- Screws on to the mouth of a meat grinder's barrel by hand and holds the hole plate in place.
- Datum: the barrel's mouth; the axis is level, 255 mm above the counter.
- The barrel has an outside thread M96 × 3 from 8.5 to 22 mm behind the mouth, with a plain 92 mm lead in front.
- The plate is 82 to 83 mm across and stands 2 mm proud of the mouth when new. Its holes lie within a 74 mm circle and must stay open.
- A fixed ring 126 mm across stands 39 mm behind the mouth, and the case's front 49 mm behind. Fingers must fit in between.
- A bowl 140 mm high slides underneath.
- Thrust: allow 1 MPa of meat pressure on the plate, 5.4 kN.
- Wet, greasy hands; washed hot every day.
- 3,000 a year.

Greasy hands want a large rim, and the bowl limits it to 115 mm radius. I make it 194 mm across, which leaves 158 mm underneath. The rim is an 11 mm round bar shape, and its rear stands 34 mm in front of the fixed ring, enough for fingers.

Three spokes, 7 mm thick and about 22 mm wide at the narrowest, join it to a 108 mm hub. This open shape is an investment casting in 304, polished for washing. Only the hub's rear and inside are turned.

The hub's opening is 77 mm, clear of the 74 mm circle of holes, so a narrow lip presses the plate's rim. The lip is 6 mm thick and sees 5,400 / (π × 82 × 6) = 3.5 MPa of shear. Bending is its main load: the plate presses at about 79 mm across and the lip's root is at 97 mm, a lever of 9 mm, which gives 5,400 × 9 / (π × 97 × 6² / 6) = 27 MPa. 304 yields at about 200 MPa. About three turns of thread engage, also lightly loaded. A 97 mm relief behind the lip lets the threading tool run out.

Stainless on stainless can gall, so the thread needs food grease.

The model, in CadQuery:

```python
"""Handwheel. Its axis is Z, pointing to the rear; Z = 0 is the case's front, 49 mm behind the barrel's mouth."""

import math

import cadquery as cq

PLATE_FRONT = -51
NOSE_D = 96
WHEEL_D = 194
RIM_D = 11
RIM_X = -49.5
SPOKE_T = 7
SPOKE_GAP = 71
HUB_D, HUB_FRONT, HUB_BACK, HUB_OPENING, HUB_RELIEF = 108, -57, -30, 77, -43

rim = (WHEEL_D - RIM_D) / 2
inner, outer = HUB_D / 2 - 2, rim - 3

# One window between the spokes, an arc-shaped slot centred on +x
mid, end_r = (inner + outer) / 2, (outer - inner) / 2
c, s = math.cos(math.radians(SPOKE_GAP / 2)), math.sin(math.radians(SPOKE_GAP / 2))
tip_x, tip_y = mid * c - end_r * s, mid * s + end_r * c
window = (
    cq.Workplane("XY", origin=(0, 0, RIM_X))
    .moveTo(inner * c, -inner * s)
    .threePointArc((inner, 0), (inner * c, inner * s))
    .threePointArc((tip_x, tip_y), (outer * c, outer * s))
    .threePointArc((outer, 0), (outer * c, -outer * s))
    .threePointArc((tip_x, -tip_y), (inner * c, -inner * s))
    .close()
    .extrude(SPOKE_T, both=True)
)

web = cq.Workplane("XY", origin=(0, 0, RIM_X)).circle(rim + 1).extrude(SPOKE_T / 2, both=True)
for k in range(3):
    web = web.cut(window.rotate((0, 0, 0), (0, 0, 1), 60 + 120 * k))
web = web.faces("|Z").edges().fillet(1.5)

hub = (
    cq.Workplane("XY", origin=(0, 0, HUB_FRONT))
    .circle(HUB_D / 2)
    .extrude(HUB_BACK - HUB_FRONT)
    .faces("<Z")
    .edges()
    .fillet(3)
)

ring = cq.Workplane("XZ").moveTo(rim, RIM_X).circle(RIM_D / 2).revolve(360, (0, 0), (0, 1))

# The hub's inside, from the front opening to the back
hub_inside = (
    cq.Workplane("XZ")
    .polyline([
        (0, HUB_FRONT),
        (HUB_OPENING / 2 + 0.8, HUB_FRONT),
        (HUB_OPENING / 2, HUB_FRONT + 0.8),
        (HUB_OPENING / 2, PLATE_FRONT),
        ((NOSE_D + 1) / 2, PLATE_FRONT),
        ((NOSE_D + 1) / 2, HUB_RELIEF),
        (NOSE_D / 2, HUB_RELIEF),
        (NOSE_D / 2, HUB_BACK - 0.5),
        ((NOSE_D + 1) / 2, HUB_BACK),
        (0, HUB_BACK),
    ])
    .close()
    .revolve(360, (0, 0), (0, 1))
)

result = hub.union(web).union(ring).cut(hub_inside)
```
